Between a motor's frame and the terminal box on top of it we need a seal against dust and splashed water, 2,500 a year.

Datum: the middle of the box's foot. The frame offers a land 38 mm wide, whose edges are rounded to 1.2 mm. The foot has a recess of 68 × 39 mm, 1.15 mm deep. In it stand four round pads, 8 mm across, on a 50 × 22 mm pattern; they sit metal to metal on the frame, with an M5 screw through each. Between them lie the openings for the leads, up to 58.8 mm long and 24.8 mm wide, which must stay free.

The frame reaches 120 °C. The seal has to stay in place by itself while the box is lowered on to it or lifted off.

The pads fix the closed height at 1.15 mm, so the screws cannot crush the seal. A sheet of 1.5 mm with an adhesive backing of 0.05 mm is then squeezed by 27%, enough to follow a painted or machined face.

FKM is chosen for the 120 °C of the frame. A flat frame shape needs no mould and is cut from the roll on a steel-rule die.

One window, 58.8 × 30.8 mm, runs round the outside of all four pads with 0.4 mm of play. Its corners have a radius of 4.4 mm, so the pads locate the seal. Screws and lead openings all lie inside it, and no screw hole needs a seal of its own.

The pads stand on the box, though, and only guide the seal sideways once they are inside the window. Nothing holds a loose seal on the frame or in the recess: it does not stay in place by itself, and if it lies more than 0.4 mm off, a pad can come down on the rubber. So one face has a self-adhesive backing, 0.05 mm thick and good for 120 °C, which is put on the sheet before it is cut. The seal is stuck into the recess, round the pads, with the box upside down, and goes on and comes off with the box. The backing raises the squeeze from 23% to 27%.

Outside it measures 66 × 37 mm. That leaves a band 3.1 to 3.6 mm wide, and gives the squeezed rubber about 1 mm to spread outward on each side. Along the land's edges, the outer 0.7 mm lies over the rounding, so 2.4 mm of the band seals fully there.

The part in build123d (millimetres):

```python
"""Box gasket."""

from build123d import *

BOX_SCREWS = (50, 22)
BOX_GASKET = (66, 37)
BOX_PAD_D = 8
BOX_PAD_PLAY = 0.4
GASKET_T = 1.5  # the rubber alone; the face toward the box also has a self-adhesive backing of 0.05


def corners(length, width=None):
    return [(sx * length / 2, sy * (width or length) / 2) for sx, sy in ((1, 1), (-1, 1), (-1, -1), (1, -1))]


def outline(points, plane=Plane.XY):
    """A closed sketch through (u, v) points; a third number rounds that corner."""
    with BuildSketch(plane) as sketch:
        Polygon(*[p[:2] for p in points], align=None)
        for radius in sorted({p[2] for p in points if len(p) > 2}):
            spots = {(round(p[0], 3), round(p[1], 3)) for p in points if len(p) > 2 and p[2] == radius}
            fillet([v for v in sketch.vertices() if (round(v.X, 3), round(v.Y, 3)) in spots], radius)
    return sketch.sketch


def flat(points, thickness, windows=()):
    """A die-cut piece: its outline and its openings."""
    with BuildPart() as piece:
        with BuildSketch():
            add(outline(points))
            for window in windows:
                add(outline(window), mode=Mode.SUBTRACT)
        extrude(amount=thickness)
    return piece.part


def box_gasket_window():
    """Round the box's four pads, which locate it; the screws and all openings lie inside."""
    radius = BOX_PAD_D / 2 + BOX_PAD_PLAY
    return [(u, v, radius) for u, v in corners(*[pitch + 2 * radius for pitch in BOX_SCREWS])]


BOX_GASKET_CUT = dict(points=[(u, v, 3) for u, v in corners(*BOX_GASKET)], thickness=GASKET_T, windows=[box_gasket_window()])

result = flat(**BOX_GASKET_CUT)
```
